The bell joins an outrunner motor's magnet ring to its shaft and propeller hub. Heights z are from the motor's seat.

- Magnet ring: steel, 160 mm outside, 153 bore, top at z = 62, with six radial holes for M3 at z = 57.7.
- Shaft: 20 mm, but 20.04 where it is pressed into the bell's 20 mm bore, with a head 26 mm wide and 2.8 thick, its underside at z = 73. A spacer 26 mm wide stops at z = 64 below.
- Propeller hub: 53 mm wide, on z = 76, with six M6 and six M4 screws alternating on a 41 mm circle.
- Keep clear: windings to radius 69 and z = 57.5, stator to radius 72 and z = 53.5, bearing housing to radius 26 and z = 62.

Six screws at radius 35, in line with the ring's holes, must be driven through it from above. The windings need air. Peak torque 65 N m, 2,700 rpm, outdoors; 160 a year.

Everything here must run true to one axis, so I turn the bell from 6061 bar and mill its windows afterwards. The lip fits the magnet ring with 0.06 mm to spare on the radius and is held by six M3 screws.

Six spokes, 16 mm wide, join the hub to the rim. The windows between them pass cooling air and lie over the six screws at radius 35. Each spoke carries 146 N from the magnets' radius. At its root, about 11.7 mm thick, that is 6.7 N m and 13 MPa.

The underside slopes from z = 64 near the hub to 60.5 at the lip, about 3 mm above the windings. The lip ends at z = 54.5, 1 mm above the stator.

The hub is 12 mm thick between the spacer and the propeller hub, all of it thread for the M4 and M6 screws. A recess 26.5 mm wide takes the shaft's head, so the propeller hub sits on the bell.

CAD program (OpenSCAD, mm):

```openscad
// Motor bell.

$fn = 192;
eps = 0.01;

LEAD_IN = 0.5;
MOTOR_D = 160;
RING_BORE = 153;
RING_TOP_Z = 62;
BASE_POCKET_R = 44;
SHAFT_D = 20;
SPACER_D = 26;
SHAFT_HEAD_T = 3;
BELL_LIP_R = 70.5;
BELL_LIP_Z = 54.5;
BELL_ROOF_Z = [60.5, 64];
BELL_RIM_Z = 63.5;
SPOKE_END_Z = 65.5;
BELL_TOP_Z = 76;
BELL_HUB_R = 27;
SPOKES = 6;
SPOKE_W = 16;
BELL_WINDOW_R = 5.5;
RIM_SCREW_Z = 57.7;
HUB_SCREW_R = 20.5;

LIP_R = RING_BORE / 2 - 0.06;
SHAFT_SEAT_Z = BELL_TOP_Z - SHAFT_HEAD_T;
HEAD_ROOM_R = SPACER_D / 2 + 0.25;
outside = MOTOR_D / 2;

function polar(radius, angle) = radius * [cos(angle), sin(angle)];

// Repeats its children once per spoke.
module around(start = 0) {
    for (i = [0 : SPOKES - 1])
        rotate([0, 0, start + 360 / SPOKES * i])
            children();
}

// The six rooms between six spokes.
module sector(inner, outer, spoke, corner) {
    apex = [spoke / 2 / sin(180 / SPOKES), 0];
    around()
        offset(r = corner) offset(delta = -corner)
            intersection() {
                difference() {
                    circle(outer);
                    circle(inner);
                }
                polygon([
                    apex,
                    apex + polar(2 * outer, -180 / SPOKES),
                    apex + polar(2 * outer, 180 / SPOKES)
                ]);
            }
}

// Half a section, as (radius, z), revolved.
module body() {
    rotate_extrude()
        polygon([
            [SHAFT_D / 2, BELL_ROOF_Z[1]],
            [BASE_POCKET_R, BELL_ROOF_Z[1]],
            [BELL_LIP_R, BELL_ROOF_Z[0]],
            [BELL_LIP_R, BELL_LIP_Z],
            [LIP_R - LEAD_IN, BELL_LIP_Z],
            [LIP_R, BELL_LIP_Z + LEAD_IN],
            [LIP_R, RING_TOP_Z],
            [outside, RING_TOP_Z],
            [outside, SPOKE_END_Z],
            [BELL_HUB_R, BELL_TOP_Z],
            [HEAD_ROOM_R, BELL_TOP_Z],
            [HEAD_ROOM_R, SHAFT_SEAT_Z],
            [SHAFT_D / 2 + LEAD_IN, SHAFT_SEAT_Z],
            [SHAFT_D / 2, SHAFT_SEAT_Z - LEAD_IN]
        ]);
}

module hub_bore(d) {
    translate([HUB_SCREW_R, 0, BELL_ROOF_Z[1] - eps])
        cylinder(d = d, h = BELL_TOP_Z - BELL_ROOF_Z[1] + 2 * eps);
}

module rim_bore(d) {
    translate([BELL_LIP_R - 0.5, 0, RIM_SCREW_Z])
        rotate([0, 90, 0])
            cylinder(d = d, h = LIP_R - BELL_LIP_R + 0.5 + eps);
}

module motor_bell() {
    difference() {
        body();

        // windows between the spokes
        linear_extrude(BELL_TOP_Z)
            sector(BELL_HUB_R + 1.5, BELL_LIP_R - 0.5, SPOKE_W, BELL_WINDOW_R);

        // rim, lowered between the spokes
        translate([0, 0, BELL_RIM_Z])
            linear_extrude(BELL_TOP_Z)
                sector(BASE_POCKET_R, outside + 5, SPOKE_W, 0);

        // hub screws, propeller screws and rim screws
        around(30) hub_bore(4);
        around() hub_bore(6);
        around() rim_bore(3);
    }
}

motor_bell();
```
